Please design the upper skin of a drone's forked arm. An aluminium skeleton inside carries the thrust; the skin keeps out rain and soot, and takes handling.

Datum is the aircraft's centre, y along the arm, heights from the spar's axis. The skin meets its lower half at that height. A 40 mm spar runs to y = 521. The fork's centre is at 535, and two 40 mm tubes leave it at 64.7° to each side, starting 14 mm out. At the root the skin meets a metal band at y = 333 that is 130 mm wide and 30 mm high at its crown; leave 0.5 mm for sealant. Rivets of 4 mm go down through the skin at y = 474, and 64 mm out along each tube, with their heads 22.4 mm above the axis. An SMA antenna socket stands upright over the fork's centre. Our moulds have no slides. 200 a year.

This is a cover that has to hold its shape and bond well, so I mould it in PA6-GF30 with a 2.8 mm wall and paint it.

The tool opens straight up, which settles most of the shape. The split lies on the spar's axis, where spar and tubes are widest, so each half closes round them without an undercut. The flanks lean 2°. The 6.5 mm antenna hole and the recesses for the rivet heads all point along the opening direction.

Eight cross ribs and one in each branch stand on the skeleton in 40.3 mm saddles, with 0.3 mm of play for adhesive. They are 1.8 mm thick at the seam and widen with their draft to about 2.4 mm at the skin, so sink marks may need filling before painting. A boss under the spar's rivet keeps it from crushing the skin. From 130 mm at the root the arm tapers to a 68 mm round hub, whose flat top seats the antenna's nut.

The part in CadQuery (millimetres):

```python
"""Front arm top, drawn at its height in the aircraft: the spar's axis lies at z = 608."""

import math
import cadquery as cq

POD_CIRCLE = 850  # centre to each rotor axis
ARM_Z = 608  # plane of spars, tubes and pod centres
FORK = 535  # centre to the fork of an arm
POD_ALONG, POD_ASIDE = POD_CIRCLE * math.cos(math.radians(30)) - FORK, POD_CIRCLE * math.sin(math.radians(30))
BRANCH_ANGLE = math.degrees(math.atan2(POD_ASIDE, POD_ALONG))
BOND = 0.3
DRAFT, CORE_DRAFT = 2, 0.6  # of moulded faces that show, and of ribs, pins and bores
RIVET_HOLE = 4.1
WALL = 2.8
RUN_OUT = 22
ROOT = 323
BAND_T = 10
ARM_START, BAND_GAP = ROOT + BAND_T, 0.5  # the gap takes the gate's stub and a bead of sealant
FRONT_ARM = [  # y, height of the crown; half width and height of the top's edge; half width at the seam, and how far the flank runs above and below it; half width and height of the bottom
    (ARM_START - 1, 638, 42, 634, 65, 7, 41, 48, 553),
    (425, 636, 35, 632, 54, 7, 26, 37, 562),
    (485, 636, 28, 632, 43, 6, 17, 28, 573),
    (FORK, 633, 14, 629, 25, 5, 6, 14, 586),
]
ARM_RIBS, BRANCH_RIB = (343, 368, 393, 418, 438, 458, 490, 503), 25  # saddles of spar and tubes
HUB_D, HUB_END = 68, (32, 648)  # the fork's middle: diameter and height of its top
SLEEVE = [(12, 26.5, 32.5, 25), (32, 26, 29.5, 25), (55, 24.2, 24.6, 24.2), (82, 22.5, 22.5, 22.5)]  # along a branch: half width, height above and below the axis
TUBE_D = 40
TUBE_START = 14
TUBE_RIVET = 64
SPAR_Y = (135, FORK - TUBE_START)
SPAR_RIVET = 474
RIVET_SEAT = 22.4  # axis to the heads of the rivets that pin shell, tube and fork node together
SMA_HOLE = 6.5


def both_sides(half):
    return [*half, *[(-x, y) for x, y in reversed(half)]]


def sides_of(points):
    """The inward normal of each side of a polygon."""
    ring = [cq.Vector(*p) for p in points]
    pairs = list(zip(ring, ring[1:] + ring[:1]))
    hand = math.copysign(1, sum(a.cross(b).z for a, b in pairs))
    return [cq.Vector(a.y - b.y, b.x - a.x).normalized() * hand for a, b in pairs]


def within_sides(point, normals, depths):
    """Where a corner comes to lie when its two sides move in by those depths."""
    (m, n), (a, b) = normals, depths
    moved = cq.Vector(*point) + (m + n) * ((a + b) / 2 / (1 + m.dot(n))) + (m - n) * ((a - b) / 2 / max(1 - m.dot(n), 0.01))
    return moved.x, moved.y


def upright(at, low, high, d):
    return cq.Solid.makeCylinder(d / 2, high - low, cq.Vector(*at, low), cq.Vector(0, 0, 1))


def pin(at, start, end, d, angle=CORE_DRAFT):
    """A cone of diameter d at `start` above the seam, narrowing toward `end` by the angle."""
    far = d - 2 * (end - start) * math.tan(math.radians(angle))
    return cq.Solid.makeCone(d / 2, far / 2, end - start, cq.Vector(*at, ARM_Z + start), cq.Vector(0, 0, 1))


def rib(length, width, low=-1, high=90):
    """A rib that widens upward by the draft."""
    growth = 2 * (high - low) * math.tan(math.radians(CORE_DRAFT))
    return (
        cq.Workplane("XY", origin=(0, 0, low))
        .rect(length, width)
        .workplane(offset=high - low)
        .rect(length + growth, width + growth)
        .loft(ruled=True)
        .val()
    )


def even(rows, count):
    """Rows at even steps, on curves that pass through the given ones and never overshoot them."""
    steps = [math.hypot(b[0] - a[0], max(abs(v - u) for u, v in zip(a[1:], b[1:]))) for a, b in zip(rows, rows[1:])]
    rates = [[(v - u) / h for u, v in zip(a, b)] for a, b, h in zip(rows, rows[1:], steps)]
    slopes = [rates[0], *([2 * p * q / (p + q) if p * q > 0 else 0 for p, q in zip(a, b)] for a, b in zip(rates, rates[1:])), rates[-1]]
    out = []
    for i in range(count):
        s, k = i * sum(steps) / (count - 1), 0
        while k < len(steps) - 1 and s > steps[k]:
            s, k = s - steps[k], k + 1
        t, h = s / steps[k], steps[k]
        out.append([(1 + 2 * t) * (1 - t) ** 2 * a + t * (1 - t) ** 2 * h * p + t * t * (3 - 2 * t) * b + t * t * (t - 1) * h * q for a, b, p, q in zip(rows[k], rows[k + 1], slopes[k], slopes[k + 1])])
    return out


def skin(outlines, wall=0):
    """A faceted body through outlines (y, corners), or the room a wall inside it. It has an arc through its last, first and second corner."""
    wires = []
    for k, (y, corners) in enumerate(outlines):
        (before, these), (after, those) = outlines[max(k - 1, 0)], outlines[min(k + 1, len(outlines) - 1)]
        normals = sides_of(corners)
        drifts = [(cq.Vector(*b) - cq.Vector(*a)) * (1 / (after - before)) for a, b in zip(these, those)]
        pairs = list(zip(normals[-1:] + normals, normals))
        # the arc is level at its crown, and twice as steep as its chords at its ends
        down = cq.Vector(0, -1)
        steep = [chord * (2 * chord.dot(down)) - down for chord in pairs[0]]
        pairs[0], pairs[1], pairs[-1] = (down, down), (steep[1], pairs[1][1]), (pairs[-1][0], steep[0])
        moved = [within_sides(corner, pair, [wall * math.hypot(1, drift.dot(normal)) for normal in pair]) for corner, pair, drift in zip(corners, pairs, drifts)]
        first, *rest = [cq.Vector(x, y, z) for x, z in moved]
        top = cq.Edge.makeThreePointArc(rest[-1], first, rest[0])
        wires.append(cq.Wire.assembleEdges([top, *(cq.Edge.makeLine(a, b) for a, b in zip(rest, rest[1:]))]))
    return cq.Solid.makeLoft(wires)


def half_outline(row):
    """The corners of a row above the seam; its band runs on past the seam, where the shell is cut."""
    _, crown, x, z, width, above, *_ = row
    lean = math.tan(math.radians(DRAFT))
    return [(0, crown), *both_sides([(x, z), (width - above * lean, ARM_Z + above), (width + RUN_OUT * lean, ARM_Z - RUN_OUT)])]


def past_end(y, z, way, angle, plane="YZ"):
    """All that lies beyond the drafted end of a half shell, which is at y where it meets its seam z."""
    lean = way * 200 * math.tan(math.radians(angle))
    points = [(y + lean, z - 200), (y - lean, z + 200), (y + way * 300, z + 200), (y + way * 300, z - 200)]
    return cq.Workplane(plane).polyline(points).close().extrude(500, both=True)


def branch_place(side):
    """x along a branch, from the fork."""
    return cq.Location(cq.Vector(0, FORK, ARM_Z), cq.Vector(0, 0, 1), 90 - side * BRANCH_ANGLE)


def arm_body(wall):
    """Arm, hub and sleeves above the seam, or the room a wall inside them."""
    end_d, end_z = HUB_END
    rise, rim = end_z - ARM_Z - wall, HUB_D / 2 - wall
    hub = (
        cq.Workplane("YZ", origin=(0, FORK, ARM_Z))
        .moveTo(rim, 0)
        .radiusArc((end_d / 2 - wall / 2, rise), -1.5 * rise)
        .lineTo(0, rise)
        .lineTo(0, -8)
        .lineTo(rim + 0.3, -8)
        .close()
        .revolve(360, (0, 0), (0, 1))
    )
    stations = SLEEVE[:-1] if wall else SLEEVE
    sections = [
        cq.Workplane("YZ", origin=(x, 0, 0)).ellipse(above - wall + 0.05, half - wall, rotation_angle=-90).val()
        for x, half, above, _ in stations
    ]
    sleeve = (
        cq.Workplane(obj=cq.Solid.makeLoft(sections))
        .cut(past_end(stations[-1][0] - 1.5, 0, 1, 3, "XZ"))
        .cut(cq.Workplane("XY", origin=(0, 0, -60)).box(1000, 1000, 56, centered=(True, True, False)))
        .val()
    )
    arm = skin([(row[0], half_outline(row)) for row in even(FRONT_ARM, 7)], wall)
    return arm.fuse(hub.val(), *(sleeve.moved(branch_place(hand)) for hand in (1, -1))).clean()


rivets = [(0, SPAR_RIVET), *((branch_place(hand) * cq.Location(cq.Vector(TUBE_RIVET, 0, 0))).toTuple()[0][:2] for hand in (1, -1))]

outer = (
    cq.Workplane(obj=arm_body(0))
    .cut(cq.Workplane("XY", origin=(0, 100, ARM_Z - 200)).box(1000, 1200, 200, centered=(True, True, False)))
    .cut(past_end(ARM_START + BAND_GAP, ARM_Z, -1, CORE_DRAFT))
    .cut(upright((0, FORK), HUB_END[1] - 9, ARM_Z + 50, SMA_HOLE))
)
for at in rivets:
    outer = outer.cut(pin(at, RIVET_SEAT, 90, 8.8, -1)).cut(upright(at, ARM_Z + 15, ARM_Z + 30, RIVET_HOLE + 0.2))

ribs = [rib(160, 1.8).moved(cq.Location(cq.Vector(0, y, ARM_Z))) for y in ARM_RIBS]
ribs += [rib(1.8, 56).moved(branch_place(hand) * cq.Location(cq.Vector(BRANCH_RIB, 0, 0))) for hand in (1, -1)]
spar = cq.Solid.makeCylinder((TUBE_D + BOND) / 2, SPAR_Y[1] - ROOT, cq.Vector(0, ROOT, ARM_Z), cq.Vector(0, 1, 0))
tube = cq.Solid.makeCylinder((TUBE_D + BOND) / 2, 100 - TUBE_START, cq.Vector(TUBE_START, 0, 0), cq.Vector(1, 0, 0))

room = arm_body(WALL).cut(*ribs, pin(rivets[0], 15, 90, 13, -1)).clean()
room = room.fuse(spar, *(tube.moved(branch_place(hand)) for hand in (1, -1))).clean()

result = outer.cut(cq.Workplane(obj=room))
```
